Each rotor of a folding mini quadcopter sits on an arm. One design must fit all four corners: 400,000 a year. Distances count from the rotor's axis, heights from the seam with the cover below.

- Hinge: level axis 18.5 mm inboard, 1.4 mm up, on a 1.4 mm screw between cheeks 6.35 mm apart.
- Upper stop: the horn's end face, 16.8 mm inboard, 3.2 to 4.4 mm up.
- Detent: a sprung pip (17 N/mm) on each side, 2.9 mm off the middle, 0.8 mm outboard of the hinge and 2.75 mm below it. The arm should hold about 50 mN m, then fold 85 degrees.
- Motor: 7 mm can, 16 mm long, inserted from below, front face 10.45 mm up; 0.18 N of lift.
- Cover: sprung loops on both flanks, centred 8.7 mm inboard, and on the outboard nose. Their bars' undersides are 1.65 mm up.
- Two 0.5 mm and two 0.25 mm wires pass the hinge.

Lift is only 0.18 N, so the hinge and the motor's grip shape this part more than strength does. It is an ABS moulding with 1.05 mm walls.

The beam is a channel, 5.9 mm wide and 4 mm high, open below for the wires. The sleeve is bored 7.1 mm, so the can slips in. Three crush ribs with crests at 6.8 mm then grip it under a lip.

At the root, thrust faces 6.29 mm wide run between the cheeks with 0.06 mm of play. A lobe of 3.6 mm radius carries a 0.22 mm ridge on each flank. With 45 degree ramps and friction of 0.3, 4.6 N from each pip at 2.86 mm gives about 50 mN m. The wires pass a 2.4 x 1.0 mm tunnel through the lobe, with 0.65 mm of wall between them and the screw's hole.

Three barbs, 0.45 mm proud, catch the cover's loops with 0.15 mm of play. Three slides form the flanks, the sleeve's windows and the tunnel.

CAD program (CadQuery, mm):

```python
"""Arm."""

import math
import cadquery as cq

WALL = 0.95
ARM_WALL = 1.05
DRAFT = 1.0
SIDES = (-1, 1)
RIB_PRESS, RIB_RELIEF, RIB_W, GRIP_L = 0.2, 0.1, 0.4, 2.8  # crush ribs: interference and, between them, clearance on the diameter; width; length
HORN_W, HORN_END = 8.3, 30.8
BAR_TOP = 4.4
HINGE_U, HINGE_Z = 29.0, 1.4
HINGE_HOLE_D = 1.5
PIP_U = 29.8
PIP_Z = -1.35
PIP_D = 0.7
RIDGE_H, RIDGE_W, RIDGE_L, ROOT_PLAY = 0.22, 0.4, 1.5, 0.06
ARM_L, ARM_W, ARM_H = 18.5, 5.9, 4.0
MOTOR_U = HINGE_U + ARM_L
ROOT_R, LOBE_R, ROOT_L = 1.7, 3.6, 3.5
SHOULDER = HORN_END - MOTOR_U - BAR_TOP * math.tan(math.radians(DRAFT)) + 0.02  # it meets the horn's tip when the arm is level
TUNNEL_W, TUNNEL_H, TUNNEL_MOUTH = 2.4, 1.0, -0.5  # the wires pass through the lobe, under the seam; 0.65 of wall parts them from the hinge screw
SLEEVE_D, SLEEVE_TOP_D, SLEEVE_H, LIP_D = 9.4, 9.1, 11.5, 5.0
WINDOW_W, WINDOW_Z = 2.8, 4.8
FLANK_WINDOW = ((1.05, 1.0), (2.75, 1.0), (4.0, 4.7), (0.95, 4.7))  # its plan, drafted for a side slide
DIMPLE_X, DIMPLE_D, DIMPLE_H = -8.4, 1.3, 0.2
LOOP_X = -8.7
LOOP_L = 6.4
LOOP_LEG = 1.3
NOSE_WINDOW_ANGLE = 38
BARB_H = 0.45
BARB_TOP = 1.5
MOTOR_D = 7.0
MOTOR_TOP = SLEEVE_H - ARM_WALL


def sin(degrees):
    return math.sin(math.radians(degrees))


def cos(degrees):
    return math.cos(math.radians(degrees))


def tan(degrees):
    return math.tan(math.radians(degrees))


def upright(angle, x=0):
    """The vertical plane through the z axis (or through this x) that runs out at this angle."""
    return cq.Workplane(cq.Plane((x, 0, 0), (cos(angle), sin(angle), 0), (sin(angle), -cos(angle), 0)))


def oblong(x0, x1, width):
    return cq.Workplane("XY").moveTo((x0 + x1) / 2, 0).rect(x1 - x0, width)


def barb_section(plane, wall):
    """A snap barb on a wall at this distance: the ramp below, the catch on top."""
    return plane.polyline([(wall - 0.3, 0), (wall, 0), (wall + BARB_H, BARB_TOP - 0.4), (wall + BARB_H, BARB_TOP), (wall - 0.3, BARB_TOP)]).close()


def arm_channel():
    return oblong(ROOT_L - ARM_L, 0, ARM_W - 2 * ARM_WALL).extrude(ARM_H - ARM_WALL, taper=DRAFT)


def seat_ribs(diameter, floor, length):
    """Three crush ribs with a lead-in, which rise from the floor of a seat for this diameter (or hang from it, if the length is negative)"""
    crest, back, ramp = (diameter - RIB_PRESS) / 2, diameter / 2 + 0.3, math.copysign(0.5, length)
    span = math.degrees(RIB_W / crest)
    ribs = cq.Workplane("XY")
    for angle in (0, 120, 240):
        ribs = ribs.add(
            upright(angle - span / 2)
            .polyline([(crest, floor), (crest, floor + length - ramp), (back, floor + length), (back, floor)])
            .close()
            .revolve(span, (0, 0, 0), (0, 1, 0))
        )
    return ribs


def motor_bore():
    """The 7 mm can slips in past a lead-in, and three ribs under the lip grip it."""
    r = (MOTOR_D + RIB_RELIEF) / 2
    bore = (
        cq.Workplane("XZ")
        .polyline([(0, 0), (r + 0.25, 0), (r + 0.11, 0.3), (r, MOTOR_TOP), (0, MOTOR_TOP)])
        .close()
        .revolve(360, (0, 0, 0), (0, 1, 0))
    )
    for rib in seat_ribs(MOTOR_D, MOTOR_TOP, -GRIP_L).vals():
        bore = bore.cut(cq.Workplane(obj=rib))
    return bore


def sleeve_windows():
    """One over the arm and one in each flank."""
    x0, x1 = -SLEEVE_D / 2 - 0.2, -1
    windows = cq.Workplane("XY", origin=(0, 0, WINDOW_Z)).moveTo((x0 + x1) / 2, 0).rect(x1 - x0, WINDOW_W)
    for side in SIDES:
        windows = windows.polyline([(x, side * y) for x, y in FLANK_WINDOW]).close()
    return windows.extrude(MOTOR_TOP - 0.1 - WINDOW_Z)


def detent_ridge(side):
    """A radial ridge on a flank of the lobe, with 45 degree ramps; its foot meets the cheek's pip when the arm is level"""
    radius = math.hypot(PIP_U - HINGE_U, HINGE_Z - PIP_Z)
    lean = math.degrees(math.atan2(PIP_U - HINGE_U, HINGE_Z - PIP_Z) + math.asin((PIP_D / 2 + RIDGE_W / 2 + RIDGE_H) / radius))
    flank = cq.Plane(
        (radius * sin(lean) - ARM_L, side * ARM_W / 2, HINGE_Z - radius * cos(lean)),
        (sin(lean), 0, -cos(lean)),
        (0, side, 0),
    )
    return (
        cq.Workplane(flank)
        .rect(RIDGE_L - 0.2, RIDGE_W + 2 * RIDGE_H)
        .workplane(offset=RIDGE_H)
        .rect(RIDGE_L - 0.2 - 2 * RIDGE_H, RIDGE_W)
        .loft(ruled=True)
    )


arm = oblong(SHOULDER, 0, ARM_W).extrude(ARM_H).faces(">Z").edges("|X").fillet(0.4)

lobe_drop = math.sqrt(LOBE_R**2 - ROOT_R**2)
back, top, low = (-ARM_L - ROOT_R, HINGE_Z), (-ARM_L, HINGE_Z + ROOT_R), (-ARM_L - ROOT_R, HINGE_Z - lobe_drop)
front = (-ARM_L + math.sqrt(LOBE_R**2 - HINGE_Z**2), 0)
lobe = (
    cq.Workplane("XZ")
    .workplane(offset=-ARM_W / 2)
    .moveTo(*back)
    .threePointArc((-ARM_L - ROOT_R * cos(45), HINGE_Z + ROOT_R * sin(45)), top)
    .lineTo(front[0], top[1])
    .lineTo(*front)
    .threePointArc((-ARM_L, HINGE_Z - LOBE_R), low)
    .close()
    .extrude(ARM_W)
)
arm = arm.union(lobe)
for side in SIDES:
    arm = arm.union(detent_ridge(side))

# Thrust faces, which run between the upper shell's cheeks
thrust_w = HORN_W - 2 * WALL - 2 * HINGE_Z * tan(DRAFT) - ROOT_PLAY
thrust = cq.Workplane("XZ", origin=(-ARM_L, thrust_w / 2, HINGE_Z)).circle(ROOT_R).extrude(thrust_w)
hinge_hole = cq.Workplane("XZ", origin=(-ARM_L, HORN_W / 2, HINGE_Z)).circle(HINGE_HOLE_D / 2).extrude(HORN_W)
arm = (
    arm.union(thrust)
    .cut(hinge_hole)
    .cut(oblong(-ARM_L - ROOT_R, ROOT_L - ARM_L, TUNNEL_W).extrude(-TUNNEL_H))
    .cut(oblong(-ARM_L - ROOT_R, TUNNEL_MOUTH - ARM_L, TUNNEL_W).extrude(-LOBE_R))
)

# Motor sleeve, with a lip for the can and three windows
sleeve = cq.Workplane(obj=cq.Solid.makeCone(SLEEVE_D / 2, SLEEVE_TOP_D / 2, SLEEVE_H)).faces(">Z").edges().fillet(0.6)
arm = (
    arm.union(sleeve)
    .cut(motor_bore())
    .cut(arm_channel())
    .cut(cq.Workplane("XY").circle(LIP_D / 2).extrude(SLEEVE_H))
    .cut(sleeve_windows())
)
barb_l = LOOP_L - 2 * LOOP_LEG - 0.4
for angle in (90, -90):
    arm = arm.union(barb_section(upright(angle, LOOP_X).workplane(offset=-barb_l / 2), ARM_W / 2).extrude(barb_l))
arm = arm.union(
    barb_section(upright(2 - NOSE_WINDOW_ANGLE / 2), SLEEVE_D / 2).revolve(NOSE_WINDOW_ANGLE - 4, (0, 0, 0), (0, 1, 0))
)
dimple = cq.Solid.makeCone(DIMPLE_D / 4, DIMPLE_D / 2, DIMPLE_H, pnt=cq.Vector(DIMPLE_X, 0, ARM_H - DIMPLE_H))
arm = arm.cut(cq.Workplane(obj=dimple))

result = arm
```
